Holds a vertical electric nutrunner at the end of a guiding arm, and carries the operator's two handles. Datum: the spindle axis and the face that the nutrunner's flange sits on; "behind" is toward the arm, and "right" is the right of the operator, who faces the arm.

- The nutrunner's 35 mm nose passes down through; keep the last 7 mm of its 82 mm free. Its 58 mm flange has four M5 threads on a 49 mm circle at 45 degrees, and two 5 mm holes, 7 mm deep, on the same circle at 22.5 and 202.5 degrees, counted from the front toward the right. Two diamond dowels, pressed into this part, enter them and take only torque; their holes here must lie within a 0.04 mm zone, measured from the nose's bore.
- The arm's flat face lies 55 mm behind, with two M8 screws 30 mm apart, 13 mm below the datum face. Above the screws the arm steps 15 mm forward and lies on the rear of the datum face.
- The handles pull on side faces 58 mm apart, with M10 screws on one line 42 mm behind and 29 mm down.
- A 5 mm dowel for the right handle's switch box: 29 mm behind, 43 mm down.
- The nutrunner's protective earth reaches the handles through this part, so its joints must conduct.
- Loads: 55 Nm about the spindle, and 130 N sideways 255 mm below the datum face.
- 20 a year.

Every neighbour meets a flat face or a round bore, so this is a plain block of 6061 aluminium, 85 x 58 x 50 mm, milled in two set-ups. A jig places the drilled and tapped holes, but the two dowel holes for the flange are reamed to H7 in the same set-up as the nose's bore, to keep their 0.04 mm zone. The block is anodised black. Its joint faces, threads and dowel holes are masked first and stay bare: anodising insulates, and would cut the handles off from earth. Notes in the model below call for this reaming and this masking.

The 50 mm height guides the nose over most of its length and leaves its lower end free. M5 screws come up from below, with their heads sunk 10 mm, and clamp the flange. Two dowel holes of 4.97 mm take pressed pins as a back-up: if the screws slip, each pin carries 55 / 0.049 = 1.1 kN.

One M10 thread runs straight across for both handle screws. It keeps 8 mm of metal behind it and 7 mm below the M8 threads. Those are 18 mm deep, because they hold the tool to the arm. The front corners are rounded to 6 mm.

CAD program (CadQuery, mm):

```python
"""Tool holder. The origin is on the spindle's axis, in the underside."""

from math import cos, radians, sin
import cadquery as cq

PITCH = {2.5: 0.45, 3: 0.5, 4: 0.7, 5: 0.8, 6: 1, 8: 1.25, 10: 1.5, 12: 1.75}
CLEAR = {2.5: 2.7, 3: 3.4, 4: 4.5, 5: 5.5, 6: 6.6, 8: 9, 10: 11, 12: 13}
CORE = {2.5: 2.05, 3: 2.5, 4: 3.3, 5: 4.2, 6: 5, 8: 6.8, 10: 8.5, 12: 10.2}
SPOT = {3: 6, 4: 8, 5: 9, 6: 11, 8: 15}  # counterbores
EDGE = 0.5  # lead-in chamfers
DOWEL_GRIP = 0.03
DOWEL_D = 5
DOWEL_DEEP = 7
TOOL_X = 377
BAR_REAR = 297
BAR_T = 40
REBATE = 15
HOLDER_Z, HOLDER_H, HOLDER_W = 1251, 50, 58
HOLDER_NOSE, HOLDER_R = 30, 6
HOLDER_REAR = BAR_REAR + BAR_T - REBATE
HOLDER_SCREWS = [(y, 1288) for y in (-15, 15)]
HANDLE_X = 335
HANDLE_Z = 1272
BOX_DOWEL = (13, -14)
FLANGE_PCD = 49
NOSE_D = 35


def circle_of(diameter, count, start=0):
    return [(diameter / 2 * cos(radians(start + k * 360 / count)), diameter / 2 * sin(radians(start + k * 360 / count))) for k in range(count)]


def tapped_hole(places, size, depth):
    """A blind thread, drilled three pitches deeper."""
    thread = places.circle(size / 2).extrude(depth)
    core = places.circle(CORE[size] / 2).extrude(depth + 3 * PITCH[size])
    return thread.union(core)


FLANGE_DOWELS = circle_of(FLANGE_PCD, 2, 22.5)
DOWEL_TIGHT = DOWEL_D - DOWEL_GRIP


def dowel_holes(part, places, d=DOWEL_D):
    """Each dowel's shank is pressed into one piece, and its diamond head slips into the other."""
    return part.faces(">Z").workplane(origin=(0, 0, 0)).pushPoints(places).hole(d, DOWEL_DEEP)


HOLDER_BACK, HANDLE_AT = HOLDER_REAR - TOOL_X, (HANDLE_X - TOOL_X, HANDLE_Z - HOLDER_Z)

# Anodised black. Masked first and left bare, to conduct the earth: the faces that the flange, the arm, the left handle
# and the switch box lie on, all threads and the dowel holes.
holder = (
    cq.Workplane("XY")
    .moveTo((HOLDER_BACK + HOLDER_NOSE) / 2, 0)
    .rect(HOLDER_NOSE - HOLDER_BACK, HOLDER_W)
    .extrude(HOLDER_H)
    .faces(">Z").workplane(origin=(0, 0, 0))
    .hole(NOSE_D)
    .faces(">Z").edges("%CIRCLE").chamfer(EDGE)
    .edges("|Z and >X").fillet(HOLDER_R)
    .faces("<Z").workplane(origin=(0, 0, 0))
    .pushPoints(circle_of(FLANGE_PCD, 4, 45))
    .cboreHole(CLEAR[5], SPOT[5], 10)
)
holder = dowel_holes(holder, FLANGE_DOWELS, DOWEL_TIGHT)  # reamed to H7 in the nose's bore's set-up, within 0.04 mm zones from it

back = cq.Workplane("YZ", origin=(HOLDER_BACK, 0, 0))
holder = holder.cut(tapped_hole(back.pushPoints([(y, z - HOLDER_Z) for y, z in HOLDER_SCREWS]), 8, 18))

side = cq.Workplane("XZ", origin=(0, HOLDER_W / 2, 0))
holder = holder.cut(side.moveTo(*HANDLE_AT).circle(10 / 2).extrude(HOLDER_W))
holder = holder.cut(
    cq.Workplane("XZ", origin=(0, HOLDER_W / 2, 0))
    .moveTo(HANDLE_AT[0] + BOX_DOWEL[0], HANDLE_AT[1] + BOX_DOWEL[1])
    .circle(DOWEL_D / 2)
    .extrude(9)
)

result = holder
```
